Each wheel of a 120 kg delivery robot has a coil spring round a fixed upright rod. Design the piece that seats the spring's upper end.

Take the underside of the circlip on the rod as zero, and measure down. The rod is 16 mm across; the circlip is a DIN 471, 16 x 1. The spring is 32 mm outside with 3.6 mm wire, and its end should lie 3 to 5 mm down. A polyurethane stop ring, 16.5 x 23 and 9 high, is bonded under your piece. A sleeve that rises with the wheel has its top 56 mm down at rest, and must travel 40 mm before it meets that ring.

The spring pushes with up to 340 N, and the ring with another 1,000 N when the wheel bottoms. The fitter presses the piece down by hand tool while the circlip goes on. It lives in road spray. We use 160 a year.

The travel fixes the height: 56 less 40 of travel less 9 of ring leaves 7 mm. I split that into a flange 4 mm thick, which puts the spring's end where it is wanted, and a 3 mm pilot below it.

The flange is 32 across, as wide as the spring. The spring's bore is 32 - 7.2 = 24.8 mm, so a 24 mm pilot centres it with 0.4 mm of room all round, and its lower face is wide enough for the 23 mm ring. The bore is 16.1, which slides on the rod without rattling much.

Load hardly matters: 1,340 N sheared round a 20 mm circle, 7 mm high, is about 3 MPa. So plain 6061 will do, turned and bored from bar and parted off in one chucking. It resists spray well enough to stay bare. Chamfers of 0.5 mm on bore and pilot help it onto the rod and into the coil while the fitter is pushing.

The part in CadQuery (millimetres):

```python
"""Spring collar. The spring's upper seat, which a circlip holds on the rod.

The rod's axis is z, counted up from the ground: the circlip's underside, the brief's zero, is at z = 305.
"""

import cadquery as cq

BUMP = 40
SPRING_ROD_D = 16
CARRIER_Z = 139
SLIDE_L = 110
BUMP_STOP_H, SPRING_COLLAR_T, SPRING_PILOT_D, SPRING_PILOT_H = 9, 4, 24, 3
SPRING_D = 32
LEAD_IN = 0.5

SLIDE_TOP = CARRIER_Z + SLIDE_L
SPRING_TOP_Z = SLIDE_TOP + BUMP + BUMP_STOP_H + SPRING_PILOT_H
SPRING_CLIP_Z = SPRING_TOP_Z + SPRING_COLLAR_T

bore, pilot, low = SPRING_ROD_D / 2 + 0.05, SPRING_PILOT_D / 2, SPRING_TOP_Z - SPRING_PILOT_H

# A profile (radius, z) revolved about z.
result = (
    cq.Workplane("XZ")
    .polyline([
        (bore, low + LEAD_IN),
        (bore + LEAD_IN, low),
        (pilot - LEAD_IN, low),
        (pilot, low + LEAD_IN),
        (pilot, SPRING_TOP_Z),
        (SPRING_D / 2, SPRING_TOP_Z),
        (SPRING_D / 2, SPRING_CLIP_Z),
        (bore, SPRING_CLIP_Z),
    ])
    .close()
    .revolve(360, (0, 0, 0), (0, 1, 0))
)
```
